A stamping die's lower shoe, 680 mm from front to back, stands 100 mm above the press bed on several bars, and this bar is one of them. It also clamps the die to the bed with M20 T-bolts at y = ±363, and carries up to 750 kN of cutting and spring force. Measure x against the feed and y across it from the bar's middle.

Oily slugs fall through the shoe, and two of its openings need room in the bar: x -78 to 18 with y -131 to -34, and x -67 to -24 with y 75 to 107. They must slide off toward -x. A third opening overlaps the bar's +x edge by 1.3 mm, from y -10 to 6; its slugs fall past that edge. Spring pockets in the shoe, at (7, -161) and (-23, 161), drain downward and must not be sealed. The shoe has clearance holes for M12 screws at y = ±250 and ±323, and 10 mm dowels at y = ±298. One is needed a year.

The bar has to carry the shoe, hold the die down and let slugs past. It is milled from S235, 50 mm wide, and ground to 100 mm together with the other bars so that the shoe sits flat.

Toes 30 mm high run out to y = ±385, beyond the shoe, with open slots 22 mm wide for the T-bolts. A 4 mm radius eases the corner where each toe meets the body, and leaves the toe flat from y = ±344. A 37 mm washer on a bolt at y = ±363 reaches in to ±344.5, so it lies flat; on a 10 mm radius it would ride about 1.6 mm up, and the nut couldn't seat flat.

Two 45° slopes cross the full width, from 80 mm high down to 30 mm. They cover y -132 to -28 and 68 to 114, a little wider than the slug openings, so no ledge is left there for a slug to rest on. At the third opening the bar's +x edge reaches 1.3 mm into the slugs' way, and left square it could catch one. A 2 mm chamfer along the top of that edge, from y -12 to 8, takes it back 0.7 mm beyond the opening, and slugs slide off it toward +x. Grooves 3 mm deep and 24 mm wide across the top let the pockets drain.

With slopes, grooves and holes taken off, about 23,500 mm² still bears: 750,000 / 23,500 = 32 N/mm², low for mild steel.

CAD program (FreeCAD, mm):

```python
"""Shedding parallel."""

import math
import FreeCAD as App
import Part
from FreeCAD import Vector

SHOE_W = 680
PRESS_FIT = 0.02
FOOT_TAPS = {6: 18, 8: 18, 10: 18, 12: 24}  # depth of each size of thread in the parts that are screwed to the shoe
PARALLEL_H = 100
CLAMP_PARALLEL_W = 50
TOE_L, TOE_H, TOE_R = 45, 30, 4  # the radius stays clear of the T-bolt's washer
TOE_SLOT, TOE_SLOT_DEPTH = 22, 33  # for M20 T-bolts in the bolster
PARALLEL_DOWEL_DEPTH = 24
CLAMP_SCREW_Y, CLAMP_DOWEL_Y = (-323, -250, 250, 323), (-298, 298)
SHEDS, SHED_DROP = [(-132, -28), (68, 114)], 20  # from y, to y of each slope that sheds slugs; and how far its upper edge lies under the bar's top
EDGE_CHAMFER_Y, EDGE_CHAMFER = (-12, 8), 2  # on the +x edge, where the third opening's slugs fall past
STRIP_W = 305

LIFTER_D = 16
LIFTER_Y = (STRIP_W + LIFTER_D) / 2 + 0.5
DRAIN_W, DRAIN_DEPTH = 24, 3  # grooves across the top that drain the shoe's spring pockets
METRIC = {4: (0.7, 4.5, 7, 3, 8), 5: (0.8, 5.5, 8.5, 4, 10), 6: (1, 6.6, 10, 5, 11), 8: (1.25, 9, 13, 6, 15),
          10: (1.5, 11, 16, 8, 18), 12: (1.75, 13.5, 18, 10, 20), 20: (2.5, 22, 30, 17, 33)}


def bores(places, d, z0, z1):
    return [Part.makeCylinder(d / 2, z1 - z0, Vector(x, y, z0)) for x, y in places]


def taps(places, m, z0, z1):
    """Blind threads from the face z0 down to z1; the core drill goes three pitches further."""
    pitch = METRIC[m][0]
    return bores(places, m, z1, z0) + bores(places, m - pitch, z1 - 3 * pitch, z1)


def clamp_slots(y, width, depth, height):
    r = width / 2
    slots = []
    for side in (-1, 1):
        tip, centre, outer = side * (y - depth), side * (y - depth + r), side * (y + depth)
        end = Part.Arc(Vector(-r, centre, 0), Vector(0, tip, 0), Vector(r, centre, 0)).toShape()
        sides = Part.makePolygon([Vector(r, centre, 0), Vector(r, outer, 0), Vector(-r, outer, 0), Vector(-r, centre, 0)])
        slots.append(Part.Face(Part.Wire([end] + sides.Edges)).extrude(Vector(0, 0, height)))
    return slots


def clamp_parallel_side(x):
    y, toe = SHOE_W / 2, SHOE_W / 2 + TOE_L
    m = TOE_R * (1 - math.sqrt(0.5))
    top = Part.makePolygon([Vector(x, y, TOE_H + TOE_R), Vector(x, y, PARALLEL_H),
                            Vector(x, -y, PARALLEL_H), Vector(x, -y, TOE_H + TOE_R)])
    left = Part.Arc(Vector(x, -y, TOE_H + TOE_R), Vector(x, -y - m, TOE_H + m), Vector(x, -y - TOE_R, TOE_H)).toShape()
    foot = Part.makePolygon([Vector(x, -y - TOE_R, TOE_H), Vector(x, -toe, TOE_H), Vector(x, -toe, 0),
                             Vector(x, toe, 0), Vector(x, toe, TOE_H), Vector(x, y + TOE_R, TOE_H)])
    right = Part.Arc(Vector(x, y + TOE_R, TOE_H), Vector(x, y + m, TOE_H + m), Vector(x, y, TOE_H + TOE_R)).toShape()
    return Part.Face(Part.Wire(top.Edges + [left] + foot.Edges + [right]))


x = CLAMP_PARALLEL_W / 2
bar = clamp_parallel_side(-x).extrude(Vector(CLAMP_PARALLEL_W, 0, 0))

cuts = clamp_slots(SHOE_W / 2 + TOE_L, TOE_SLOT, TOE_SLOT_DEPTH, TOE_H)
cuts += taps([(0, y) for y in CLAMP_SCREW_Y], 12, PARALLEL_H, PARALLEL_H - FOOT_TAPS[12])
cuts += bores([(0, y) for y in CLAMP_DOWEL_Y], 10 + PRESS_FIT, PARALLEL_H - PARALLEL_DOWEL_DEPTH, PARALLEL_H)
for y in (-LIFTER_Y, LIFTER_Y):
    cuts.append(Part.makeBox(2 * CLAMP_PARALLEL_W, DRAIN_W, DRAIN_DEPTH,
                             Vector(-CLAMP_PARALLEL_W, y - DRAIN_W / 2, PARALLEL_H - DRAIN_DEPTH)))

slope = [(x, PARALLEL_H), (-x, PARALLEL_H), (-x, PARALLEL_H - SHED_DROP - 2 * x), (x, PARALLEL_H - SHED_DROP)]
for y0, y1 in SHEDS:
    outline = Part.makePolygon([Vector(px, y0, pz) for px, pz in slope + slope[:1]])
    cuts.append(Part.Face(outline).extrude(Vector(0, y1 - y0, 0)))

y0, y1 = EDGE_CHAMFER_Y
edge = [(x, PARALLEL_H), (x - EDGE_CHAMFER, PARALLEL_H), (x, PARALLEL_H - EDGE_CHAMFER)]
outline = Part.makePolygon([Vector(px, y0, pz) for px, pz in edge + edge[:1]])
cuts.append(Part.Face(outline).extrude(Vector(0, y1 - y0, 0)))

result = bar.cut(cuts)
Part.show(result)
```
